- Flexible gear of a hollow 80:1 strain wave reducer. It carries 22 N m rated, 43 N m at starts and 87 N m in rare collisions, and flexes twice per input turn, at up to 7,300 rpm.
- Heights run from its open end.
- Inside: a flexible bearing, 41.7 × 6.5 mm, balls at 4.05 mm, sprung 0.22 mm outward at two lobes. Its chamfered edge is 41.55 mm across the lobes as it enters.
- Outside: a ring gear of 162 teeth, tips 43.5 mm, roots 44.45 mm, R0.8 flanks, up to 8.5 mm. From 9 to 22.5 mm lies a bearing ring with a 44.2 mm bore.
- Output: the bearing's outer ring, face at 23 mm, bore 61.5 mm. A cover with an 80 mm centring bore clamps from beyond. Sixteen M3 bolts on a 74 mm circle: every 30 degrees from 0, plus 45, 135, 225 and 315.
- O-rings press on both clamped faces, 64 to 68 mm across.
- 3,000 a year; no hobbing machine.

Torque enters at 43 mm and leaves at 74 mm, outside the barrel, so the part is a hat. It is forged in 42CrMo4, tempered to 40 HRC and turned.

Barrel and diaphragm are 0.2 mm thick, to flex easily. At 87 N m the barrel's shear is 87,000 / (2π × 20.95² × 0.2) = 158 MPa. The brim is 3 mm thick with a 62 mm bore, and gives both O-rings a stiff face.

There are 160 teeth, 8.5 mm long, with full R0.25 roots against fatigue. The barrel leans about its far end, lifting 0.27 mm at the mouth and 0.17 mm at the teeth's inner end, and the flanks are shaped to that.

Short ring dies cut the teeth while the wall is thicker. The gaps run out in a 2 mm taper down to the barrel, which lies below the roots. Then the barrel is turned thin.

The mouth opens to 42.1 mm over its last 0.7 mm, a cone that leads the sprung bearing in.

The part in build123d (millimetres):

```python
"""Flexspline."""

import math
from build123d import *

EDGE = 0.3
PILOT_PLAY = 0.03  # comes off the spigots
BOLT_HOLE_D = 3.5
OUTER_PCD, OUTER_BOLTS = 74, 12
COVER_SCREWS, COVER_SCREW_ANGLE = 4, 45
REAR_BOSS_H = 8.5
REAR_PLATE_T = 5.5
FLEX_TEETH = 160
FLANK_R, CREST_R = 0.8, 0.25  # on both gears; root, flank and crest run into each other
FLEX_FLANK_SLOPES = (15, 28)
CREST_SLOPE = 55  # the crest's arc ends just beyond the blank
FLEX_TIP_D = 43.6
FLEX_ROOT_D = 42.75
FLEX_ROOT_R = 0.25
TOOTH_W, TOOTH_RUNOUT = 8.5, 2
FLEX_FORM = (FLEX_TEETH, FLEX_ROOT_D, FLEX_ROOT_R, FLEX_FLANK_SLOPES, 1)
SPLINE_T = 6.5
SPIGOT_D = 47
FLEX_BORE, FLEX_WALL, FLEX_END_GAP = 41.7, 0.2, 0.5
MOUTH_D, MOUTH_H = 42.1, 0.7  # leads the flexible bearing in, whose chamfered face is 41.55 across the lobes
BRIM_BORE, BRIM_T, BRIM_BLEND_R, KNEE_R = 62, 3, 0.8, 1
RING_D = 80
RING_H = 16
RING_STEP = 1
Z_SPLINE = REAR_BOSS_H + REAR_PLATE_T
Z_INNER = Z_SPLINE + SPLINE_T
Z_RING = Z_INNER + RING_STEP
Z_BRIM = Z_RING + RING_H
Z_FLEX = Z_SPLINE + FLEX_END_GAP
BARREL_H = Z_BRIM - Z_FLEX
FLEXSPLINE_SECTION = [
    (FLEX_BORE, MOUTH_H),
    (MOUTH_D, 0),
    (FLEX_TIP_D, 0, chamfer, EDGE),
    (FLEX_TIP_D, TOOTH_W),
    (FLEX_BORE + 2 * FLEX_WALL, TOOTH_W + TOOTH_RUNOUT),
    (FLEX_BORE + 2 * FLEX_WALL, BARREL_H, fillet, KNEE_R),
    (RING_D - PILOT_PLAY, BARREL_H, chamfer, EDGE),
    (RING_D - PILOT_PLAY, BARREL_H + BRIM_T, chamfer, EDGE),
    (BRIM_BORE, BARREL_H + BRIM_T, chamfer, EDGE),
    (BRIM_BORE, BARREL_H + FLEX_WALL, fillet, BRIM_BLEND_R),
    (FLEX_BORE, BARREL_H + FLEX_WALL, fillet, KNEE_R + FLEX_WALL),
]


def half_section(corners):
    """The sketch of a turned piece, right of its axis."""
    with BuildSketch(Plane.XZ) as sketch:
        with BuildLine():
            Polyline(*[(d / 2, z) for d, z, *_ in corners], close=True)
        make_face()
        for d, z, *edge in corners:
            if edge:
                break_edge, size = edge
                break_edge(sketch.vertices().sort_by_distance((d / 2, z, 0))[0], size)
    return sketch.sketch


def polar(radius, angle):
    return radius * math.cos(math.radians(angle)), radius * math.sin(math.radians(angle))


def circle_of(count, first=0):
    return [first + k * 360 / count for k in range(count)]


def on_face(pcd, angles, z, up=True):
    """Places on a bolt circle, looking out of the face at height z."""
    return [Location((*polar(pcd / 2, a), z), (0 if up else 180, 0, 0)) for a in angles]


def tooth_edges(teeth, root_d, root_r, flank_slopes, way):
    """One pitch, from the tip of a tooth on +X: land, crest, flank, root, flank and crest. way is 1 for outer teeth and -1 for inner."""
    pitch = 360 / teeth
    normals = [Vector(way * math.sin(a), math.cos(a)) for a in map(math.radians, (*flank_slopes, CREST_SLOPE))]
    foot = Vector(polar(root_d / 2 + way * root_r, pitch / 2)) - normals[0] * root_r
    side = [foot]
    for radius, first, last in zip((FLANK_R, CREST_R), normals, normals[1:]):
        centre = side[-1] - first * radius
        side += [centre + (first + last).normalized() * radius, centre + last * radius]
    tip = side[-1]
    points = [*reversed(side), polar(root_d / 2, pitch / 2), *(Vector(p.X, -p.Y).rotate(Axis.Z, pitch) for p in side)]
    return [Edge.make_line((tip.X, -tip.Y), tip), *(Edge.make_three_point_arc(*points[k : k + 3]) for k in range(0, len(points) - 1, 2))]


def tooth_angles(form):
    """An outer gear has a tooth on +X, and an inner gear a gap."""
    teeth, *_, way = form
    return circle_of(teeth, 0 if way > 0 else 180 / teeth)


def toothed_outline(form):
    """The outline of an outer gear, or the opening of an inner one."""
    edges = tooth_edges(*form)
    return Face(Wire([edge.rotate(Axis.Z, a) for a in tooth_angles(form) for edge in edges]))


# In the product the flexible bearing springs the rim out by 0.22 at each lobe, into mesh, and in by as much between them;
# it is drawn round, as it is made
with BuildPart() as spline:
    revolve(half_section(FLEXSPLINE_SECTION), Axis.Z)
    with Locations(*on_face(OUTER_PCD, circle_of(OUTER_BOLTS) + circle_of(COVER_SCREWS, COVER_SCREW_ANGLE), BARREL_H + BRIM_T)):
        Hole(BOLT_HOLE_D / 2, BRIM_T)
    # Tooth gaps, which run out in the taper to the barrel
    with BuildSketch():
        Circle(SPIGOT_D / 2)
        add(toothed_outline(FLEX_FORM), mode=Mode.SUBTRACT)
    extrude(amount=TOOTH_W + TOOTH_RUNOUT, mode=Mode.SUBTRACT)

result = spline.part
```
